Needed: the middle gear of a throttle's two-stage drive, turning freely on a fixed pin. Distances y run along the pin.

- Pin: hardened, 4 mm. Fixed thrust faces at y 44.25 and 56.65, both 8.2 mm across.
- Input: steel pinion, 12 teeth, module 0.8, shift +0.3, 25.6 mm away, y 44.3 to 50.3. This stage reduces 4.33:1. Tooth load 29 N with the motor stalled.
- Output: gear sector of 46 teeth to the full circle, module 1, shift -0.3, 29 mm away, y 50 to 55.5. This stage reduces 3.83:1. Tooth load 100 N.
- Room: the output shaft's hub, 13.6 mm across, stands 29 mm away; a post round that shaft ends at y 45.
- Greased, -40 to 140 °C, driven both ways.
- 200,000 a year.

The ratios fix 52 teeth for the wheel and 12 for the small pinion, and one moulding joins them without a press fit. PPS-GF40 stays stiff at 140 °C and hardly takes up moisture, so the teeth keep their shape under load and do not swell into their mates.

Twelve teeth at 20 degrees would be undercut, so the pinion is shifted by +0.3; the wheel takes -0.3 to suit its mate. Tooth roots are rounded to 0.35 module against the stall loads.

The wheel is 3.7 mm wide at y 45.6 to 49.3, between the post and the sector. Its tip radius of 21.4 mm passes the shaft's hub by 0.8 mm. Inside its rim the web is 2.2 mm thick. The pinion runs on to y 56, past both faces of the sector, so end play never narrows the mesh.

The gear is 11.9 mm long, with 0.5 mm of end play. Its bore is reamed parallel to 4.03 mm, because a drafted bore would let it tilt.

The model, in FreeCAD:

```python
"""Intermediate gear."""

from math import acos, atan2, cos, degrees, hypot, pi, radians, sin, tan

import FreeCAD as App
import Part
from FreeCAD import Vector

CORE_DRAFT = 2
SHAFT_Z = 29
MODULE_1, PINION_TEETH, WHEEL_TEETH = 0.8, 12, 52
MODULE_2, IDLER_TEETH, SECTOR_TEETH = 1, 12, 46
SHIFT, BACKLASH, ROOT_R = 0.3, 0.07, 0.35  # in modules, on each gear
IDLER_ANGLE, MOTOR_Z = 167, 27
WHEEL_YS = (45.6, 49.3)
IDLER_YS = (44.5, 56.4)
WEB = 2.2
PIN_D = 4
PIN_PLAY = 0.03
PIN_BOSS_R = 4.2


def polar(r, angle, about=(0, 0)):
    return about[0] + r * cos(radians(angle)), about[1] + r * sin(radians(angle))


SHAFT = (0, SHAFT_Z)
IDLER = polar(MODULE_2 * (IDLER_TEETH + SECTOR_TEETH) / 2, IDLER_ANGLE, SHAFT)
MOTOR_GAP = MODULE_1 * (PINION_TEETH + WHEEL_TEETH) / 2
MOTOR = (IDLER[0] - (MOTOR_GAP**2 - (IDLER[1] - MOTOR_Z) ** 2) ** 0.5, MOTOR_Z)
MOTOR_ANGLE = degrees(atan2(IDLER[1] - MOTOR[1], IDLER[0] - MOTOR[0]))
Y_AXIS = Vector(0, 1, 0)


def spline(points):
    curve = Part.BSplineCurve()
    curve.interpolate(points)
    return curve.toShape()


def gear(y, module, teeth, shift, tooth_at):
    """The outline of an involute gear of 20 degrees, with one tooth at the given angle."""
    pitch = module * teeth / 2
    base, tip, root = pitch * cos(radians(20)), pitch + module * (1 + shift), pitch - module * (1.25 - shift)
    involute = lambda r: tan(acos(base / r)) - acos(base / r)
    half = lambda r: degrees((pi / 2 + 2 * shift * tan(radians(20)) - BACKLASH) / teeth + involute(pitch) - involute(max(r, base)))
    radii = [root + (tip - root) * k / 6 for k in range(7)]
    flank = spline([Vector(*polar(r, -half(r))) for r in radii])

    # the root fillet touches the flank and the straight floor between two teeth
    root_r = ROOT_R * module
    floor_normal = Vector(*polar(1, -180 / teeth))
    floor = flank.valueAt(flank.FirstParameter).dot(floor_normal)

    def fillet_centre(t):
        tangent = flank.tangentAt(t)
        return flank.valueAt(t) + Vector(tangent.y, -tangent.x) * root_r

    low, high = flank.FirstParameter, (flank.FirstParameter + flank.LastParameter) / 2
    for _ in range(40):
        t = (low + high) / 2
        if fillet_centre(t).dot(floor_normal) < floor + root_r:
            low = t
        else:
            high = t
    centre = fillet_centre(t)
    foot = centre - floor_normal * root_r
    middle = centre + (foot + flank.valueAt(t) - centre * 2).normalize() * root_r

    # foot and middle of the fillet, then the flank from the fillet to the tip
    points = [foot, middle] + flank.discretize(Number=13, First=t, Last=flank.LastParameter)
    points = [(hypot(p.x, p.y), degrees(atan2(p.y, p.x))) for p in points]

    def place(r, angle):
        x, z = polar(r, angle)
        return Vector(x, y, z)

    edges = []
    for k in range(teeth):
        mid = tooth_at + k * 360 / teeth
        up = [place(r, mid + angle) for r, angle in points]
        down = [place(r, mid - angle) for r, angle in points[::-1]]
        next_foot = place(points[0][0], mid + 360 / teeth + points[0][1])
        edges += [
            Part.Arc(up[0], up[1], up[2]).toShape(),
            spline(up[2:]),
            Part.LineSegment(up[-1], down[0]).toShape(),
            spline(down[:-2]),
            Part.Arc(down[-3], down[-2], down[-1]).toShape(),
            Part.LineSegment(down[-1], next_foot).toShape(),
        ]
    return Part.Wire(edges)


rim = MODULE_1 * (WHEEL_TEETH / 2 - 1.25 - SHIFT) - WEB

wheel = Part.Face(
    gear(WHEEL_YS[1], MODULE_1, WHEEL_TEETH, -SHIFT, MOTOR_ANGLE + 180 + 180 / WHEEL_TEETH)
).extrude(Y_AXIS * (WHEEL_YS[0] - WHEEL_YS[1]))
hollow_depth = WHEEL_YS[1] - WEB - WHEEL_YS[0]
hollow = Part.makeCone(
    rim, rim - hollow_depth * tan(radians(CORE_DRAFT)), hollow_depth, Vector(0, WHEEL_YS[0], 0), Y_AXIS
)
hub_r = PIN_BOSS_R + 0.5
hub_length = WHEEL_YS[1] - WEB - IDLER_YS[0]
hub = Part.makeCone(
    hub_r - hub_length * tan(radians(CORE_DRAFT)), hub_r, hub_length, Vector(0, IDLER_YS[0], 0), Y_AXIS
)
idler = Part.Face(
    gear(IDLER_YS[1] - 0.4, MODULE_2, IDLER_TEETH, SHIFT, IDLER_ANGLE + 180)
).extrude(Y_AXIS * (WHEEL_YS[1] - IDLER_YS[1] + 0.4))
boss = Part.makeCylinder(PIN_BOSS_R, IDLER_YS[1] - WHEEL_YS[1], Vector(0, WHEEL_YS[1], 0), Y_AXIS)
bore = Part.makeCylinder(
    (PIN_D + PIN_PLAY) / 2, IDLER_YS[1] - IDLER_YS[0], Vector(0, IDLER_YS[0], 0), Y_AXIS
)  # parallel, reamed

result = wheel.cut(hollow).fuse(hub).fuse(idler).fuse(boss).cut(bore).removeSplitter()
Part.show(result)
```
